- Front cover of a hospital robot's base; wiped daily, knocked by bed legs.
- Datum: floor below mid-axle; y backward, z up.
- Floor plate: top z = 37; M4 screws from below at (±104, −42), (±114, 96).
- Side pieces: joint plane y = 121; M3 screws from behind at x, z = ±120, 152 and ±62, 236.
- Mast cover: 82 wide, front at y = 82, foot at z = 298.6 there, falling 4.5° rearward.
- Tyres: 150 across, x = ±137 to 159, axle z = 75.
- Bearing blocks: x = ±114 to 136, y = ±21, top z = 93. They stay when the shell, with the wheels and the front mast cover already off, lifts 68 and moves 24 forward.
- Forward sensor's holder: 48 wide, z = 37 to 62, front y = −74.
- Floor sensors: (±114, −78, 126), looking 30° down, 18° outward, 3° beam.
- Nose limit y = −130.
- 40 yearly, no mould budget.

Without a mould budget, a shell of this size is printed: PETG, standing on its skirt, then painted white for wiping. The walls are 3 mm. The form is a bell, broad over the wheels and drawn in to the mast, with no ledge to hold dirt.

Wells, 160 mm across, leave 5 mm round the tyres and 3 mm beside them, and keep most lint from the boards. Each well needs an opening for its bearing block. A straight slot would catch as the shell comes off, so its rear edge slopes back by 24 mm over 68, with 1.5 mm to spare round the block.

Lugs 13 mm wide reach down to the floor plate and hold M4 inserts; the seam bosses hold M3 ones, so screws can be undone often. The forward sensor gets a 50 mm notch, open below, so the shell lifts past it. Each floor sensor sees out through a 7 mm hole with rounded edges.

The part in FreeCAD (millimetres):

```python
"""Front shell."""

import math
import FreeCAD as App
import Part
from FreeCAD import Vector

UP = Vector(0, 0, 1)
FRONT = Vector(0, -1, 0)
BOTH = (1, -1)
INSERT_L = {3: 4, 4: 6}
WHEEL_D, TYRE_W, TRACK = 150, 22, 296
AXLE_Z = WHEEL_D / 2
LEAN, MAST_Y, MAST_Z = 4.5, 109, 160  # the mast leans back from its foot
MAST = App.Placement(Vector(0, MAST_Y, MAST_Z), App.Rotation(Vector(1, 0, 0), -LEAN))
BELL = [(32, 140, -66, 262, 20, 5.0, 2.9), (50, 145, -84, 274, 20, 4.6, 2.6), (80, 148, -102, 286, 20, 4.2, 2.4),
        (110, 148, -108, 290, 20, 3.9, 2.3), (140, 144, -103, 280, 24, 3.6, 2.2), (165, 136, -89, 258, 32, 3.3, 2.2),
        (190, 121, -66, 230, 45, 3.0, 2.2), (215, 98, -32, 204, 64, 2.8, 2.3), (240, 72, 14, 183, 90, 2.6, 2.4),
        (260, 53, 54, 172, 112, 2.6, 2.5), (275, 45, 74, 169, 122, 2.6, 2.6), (295, 41, 82, 167, 125, 2.6, 2.6),
        (305, 40, 83, 167, 126, 2.6, 2.6)]
SHELL_WALL = 3
EDGE_EASE = 0.8
BAND_Y = 121
WELL_X, WELL_D = 134, 160  # wheel wells, which also guard the boards
SHELL_LIFT, SHELL_SLANT = 68, 24  # the front shell comes off upward and forward
NOSE_W, NOSE_TOP = 50, 63  # notch for the nose ranger
LUG_D, LUG_H = 13, 11
FRONT_LUGS = [(104, -42), (114, 96)]
SEAM_BOSSES = [(120, 152), (62, 236)]
SEAM_BOSS_D = 13
FLOOR_Z = 32
CHASSIS_T = 5
FLOOR_TOP = FLOOR_Z + CHASSIS_T
BLOCK_W = 42
BLOCK_CROWN = 18
COVER_FOOT = 136
TRAY_TOP = 96
CLIFF_REACH, CLIFF_RISE, CLIFF_DIP, CLIFF_WINDOW_D = 42, 30, 30, 7
CLIFF_FRONT = (101, -38, TRAY_TOP, 18)  # foot of the holder, and its turn from straight ahead
CLIFF_EYE = App.Placement(Vector(0, -CLIFF_REACH, CLIFF_RISE), App.Rotation(Vector(1, 0, 0), CLIFF_DIP))


def about(size, middle=0):
    return middle - size / 2, middle + size / 2


def insert_hole(d, at, along):
    """A blind hole for a threaded insert, with a drill point."""
    width, depth = d + 1, INSERT_L[d] + 1
    hole = Part.makeCylinder(width / 2, depth, at, along)
    return hole.fuse(Part.makeCone(width / 2, 0, 0.3 * width, at + along * depth, along))


def slab(width, ys, zs, corner, x=0):
    """A rounded rectangle seen from the front, between two depths."""
    box = Part.makeBox(width, ys[1] - ys[0], zs[1] - zs[0], Vector(x - width / 2, ys[0], zs[0]))
    return box.makeFillet(corner, [e for e in box.Edges if e.BoundBox.YLength > 1])


def running(steps):
    """The running totals of the steps, from 0."""
    run = [0]
    for step in steps:
        run.append(run[-1] + step)
    return run


def count_to(run, s):
    """How many of the running totals are not past s."""
    return sum(r <= s for r in run)


def eased(rows, count):
    """Rows at even steps, on curves that pass through the given ones without overshoot."""
    steps = [math.hypot(b[0] - a[0], max(abs(v - u) for u, v in zip(a[1:4], b[1:4]))) for a, b in zip(rows, rows[1:])]
    run = running(steps)
    return [between(run, rows, run[-1] * i / (count - 1)) for i in range(count)]


def between(run, rows, s):
    rates = [[(v - u) / (q - p) for u, v in zip(a, b)] for a, b, p, q in zip(rows, rows[1:], run, run[1:])]
    slopes = [rates[0], *([2 * p * q / (p + q) if p * q > 0 else 0 for p, q in zip(a, b)] for a, b in zip(rates, rates[1:])), rates[-1]]
    k = min(count_to(run, s), len(run) - 1) - 1
    h = run[k + 1] - run[k]
    t = (s - run[k]) / h
    return [(1 + 2 * t) * (1 - t) ** 2 * a + t * (1 - t) ** 2 * h * p + t * t * (3 - 2 * t) * b + t * t * (t - 1) * h * q
            for a, b, p, q in zip(rows[k], rows[k + 1], slopes[k], slopes[k + 1])]


def oval(z, half, y0, y1, mid, n0, n1, steps=9):
    """A level section from y1 round to y0 and back, widest at mid; a fullness of 2 is an ellipse."""
    def quarter(end, n):
        fine = []
        for k in range(201):
            t = k * math.pi / 400
            size = (abs(math.sin(t)) ** n + abs(math.cos(t)) ** n) ** (1 / n)
            fine.append(Vector(half * math.sin(t) / size, mid + (end - mid) * math.cos(t) / size, z))
        run = running((b - a).Length for a, b in zip(fine, fine[1:]))
        points = []
        for k in range(steps):
            s = run[-1] * k / steps
            i = count_to(run, s) - 1
            points.append(fine[i] + (fine[i + 1] - fine[i]) * ((s - run[i]) / (run[i + 1] - run[i])))
        return points + [fine[-1]]
    side = quarter(y1, n1) + quarter(y0, n0)[-2::-1]
    points = side + [Vector(-p.x, p.y, p.z) for p in side[-2:0:-1]]
    curve = Part.BSplineCurve()
    curve.interpolate(Points=points, PeriodicFlag=True, Parameters=[float(i) for i in range(len(points) + 1)])
    return Part.Wire([curve.toShape()])


def bell(wall=0):
    """The bell's outer body, or with a wall the room in it, which runs past both open ends."""
    rows = eased(BELL, 24)
    sections = []
    for k, (z, half, y0, y1, *rest) in enumerate(rows):
        a, b = rows[max(k - 1, 0)], rows[min(k + 1, len(rows) - 1)]
        side, nose, tail = (wall * math.hypot(1, (b[i] - a[i]) / (b[0] - a[0])) for i in (1, 2, 3))
        past = 0.5 * bool(wall) * ((k == len(rows) - 1) - (k == 0))
        sections.append(oval(z + past, half - side, y0 + nose, y1 - tail, *rest))
    return Part.makeLoft(sections, True, False, False, 8)


def well(d, x, s):
    """A wheel well from x outward; the seam of its cylinder lies below the floor."""
    return Part.makeCylinder(d / 2, TYRE_W, Vector(max(s * x, s * (x + TYRE_W)), 0, AXLE_Z), Vector(-1, 0, 0))


def lug(x, y, z, reach):
    """A screw lug that stands on the chassis and runs out to the wall."""
    a = Vector(x, y, z)
    b = a + Vector(reach[0], reach[1], 0)
    along = (b - a).normalize() * (LUG_D / 2)
    side = Vector(-along.y, along.x, 0)
    plan = Part.Wire([
        Part.Arc(a + side, a - along, a - side).toShape(),
        Part.LineSegment(a - side, b - side).toShape(),
        Part.Arc(b - side, b + along, b + side).toShape(),
        Part.LineSegment(b + side, a + side).toShape(),
    ])
    return Part.Face(plan).extrude(UP * LUG_H)


def cliff_windows(shell, sensors):
    """The sensors' beams leave through these holes"""
    for at in sensors:
        eye, along = at.Base, at.Rotation.multVec(FRONT)
        shell = shell.cut(Part.makeCylinder(CLIFF_WINDOW_D / 2, 25, eye, along))
        rims = [e for e in shell.Edges if type(e.Curve) is not Part.Line
                and all(abs(p.distanceToLine(eye, along) - CLIFF_WINDOW_D / 2) < 0.02 for p in e.discretize(9))]
        shell = shell.makeFillet(EDGE_EASE, rims)
    return shell


# the room in the bell, less the wells, lugs and bosses that stand in it
room = bell(SHELL_WALL)
for s in BOTH:
    room = room.cut(well(WELL_D + 2 * SHELL_WALL, WELL_X - SHELL_WALL, s))
    room = room.cut(lug(s * FRONT_LUGS[0][0], FRONT_LUGS[0][1], FLOOR_TOP, (0, -40)))
    room = room.cut(lug(s * FRONT_LUGS[1][0], FRONT_LUGS[1][1], FLOOR_TOP, (s * 40, 0)))
    for x, z in SEAM_BOSSES:
        room = room.cut(slab(SEAM_BOSS_D + 30, (BAND_Y - LUG_H, BAND_Y + 1), about(SEAM_BOSS_D, z), 6, s * (x + 15)))

shell = bell()
for s in BOTH:
    shell = shell.cut(well(WELL_D, WELL_X, s))
shell = shell.cut(room)

# only the part below the mast's cover and in front of the band stays
above = Part.makeBox(400, 600, 100, Vector(-200, -300, COVER_FOOT - 0.5)).transformed(MAST.toMatrix())
behind = Part.makeBox(400, 300, 400, Vector(-200, BAND_Y, 0))
shell = shell.cut(above).cut(behind)

# it drops aslant over the bearing blocks
half, top = BLOCK_W / 2 + 1.5, AXLE_Z + BLOCK_CROWN + 1.5
outline = [(-half, top - SHELL_LIFT), (half + SHELL_SLANT, top - SHELL_LIFT), (half, top), (-half, top)]
points = [Vector(-TRACK / 2, y, z) for y, z in outline]
shell = shell.cut(Part.Face(Part.makePolygon(points + points[:1])).extrude(Vector(TRACK, 0, 0)))
shell = shell.cut(slab(NOSE_W, (-110, -50), (20, NOSE_TOP), 6))

x, y, z, turn = CLIFF_FRONT
cliffs = [App.Placement(Vector(s * x, y, z), App.Rotation(Vector(0, 0, 1), s * turn)) * CLIFF_EYE for s in BOTH]
shell = cliff_windows(shell, cliffs)

for s in BOTH:
    for x, y in FRONT_LUGS:
        shell = shell.cut(insert_hole(4, Vector(s * x, y, FLOOR_TOP), UP))
    for x, z in SEAM_BOSSES:
        shell = shell.cut(insert_hole(3, Vector(s * x, BAND_Y, z), FRONT))

result = shell
Part.show(result)
```
